The sheet cover over each end of a cutting table's gantry is too shallow for the drive motor, whose tail stands 13 mm proud of the cover's flat outer face. A window, 128 wide and 130 high, is cut there, and it needs a closed housing over it. From the window's centre, the 56 mm square motor is centred 26 mm to one side and 15 down, and its plug and a 7 mm cable leave upward. The cover's flat face ends 85 mm to that same side and 88 below. The cover is 2 mm aluminium 5052, and people brush past it while it travels. Dust must stay out; 200 a year.

I fold a shallow tray from the same 2 mm 5052 as the cover, so that the two can be welded together. It is 23 mm deep inside, which leaves 10 mm behind the motor's tail.

The flat front is 116 × 122 mm, and all four sides slope at 51°. Sloping sides don't catch a sleeve as the gantry passes. They also widen the mouth to about 153 × 159 mm inside, so it lands on flat sheet all round the window, at least 12 mm from its edge, and still stays within the cover's face. The spare height over the motor leaves room for the plug and the cable's bend.

At 200 a year a pressing tool doesn't pay. One laser-cut blank with four equal folds gives the shape, with small reliefs at the corners. Left as folded, the corners would let dust in: each has an open seam, 0.4 mm wide at the inside, and a hole over 3 mm wide at its relief. So I have all four welded shut with filler over their whole length, reliefs included, and ground smooth, and the mouth welded to the cover all round.

The part in CadQuery (millimetres):

```python
"""Cover bulge."""

import math
import cadquery as cq

COVER_T = 2
COVER_R = 2
BULGE_W = 116
BULGE_H = 122
BULGE_DEPTH = 23
BULGE_ANGLE = 51
SEAM, RELIEF = 0.3, 1

angle = math.radians(BULGE_ANGLE)
setback = COVER_R * math.tan(angle / 2)


def side(length, across):
    """The bend and flange on the -y side of a floor that measures length along x and across along y."""
    bend_length = length - 2 * (setback + RELIEF)
    bend = (
        cq.Workplane("XZ", origin=(0, setback - across / 2, 0))
        .center(0, -COVER_T / 2)
        .rect(bend_length, COVER_T)
        .revolve(BULGE_ANGLE, (0, COVER_R + COVER_T / 2, 0), (-1, COVER_R + COVER_T / 2, 0))
    )

    # The corners of the flange along its seam, from the bend upward
    root = setback * math.sin(angle)
    edge = [(bend_length / 2, setback)]
    for h in (root + COVER_T, BULGE_DEPTH):
        edge.append((length / 2 + h / math.tan(angle) - SEAM, h / math.sin(angle)))

    face = cq.Plane(
        origin=(0, -across / 2, 0),
        xDir=(1, 0, 0),
        normal=(0, -math.sin(angle), -math.cos(angle)),
    )
    flange = (
        cq.Workplane(face)
        .polyline(edge + [(-x, y) for x, y in reversed(edge)])
        .close()
        .extrude(COVER_T)
    )
    return bend.union(flange)


# The floor's inside face is on z = 0
result = (
    cq.Workplane("XY")
    .rect(BULGE_W - 2 * setback, BULGE_H - 2 * setback)
    .extrude(-COVER_T)
    .edges("|Z")
    .chamfer(RELIEF)
)

# The four corners, reliefs included, are welded shut and ground smooth: dust must stay out
for turn, length, across in [
    (0, BULGE_W, BULGE_H),
    (90, BULGE_H, BULGE_W),
    (180, BULGE_W, BULGE_H),
    (270, BULGE_H, BULGE_W),
]:
    result = result.union(side(length, across).rotate((0, 0, 0), (0, 0, 1), turn))
```
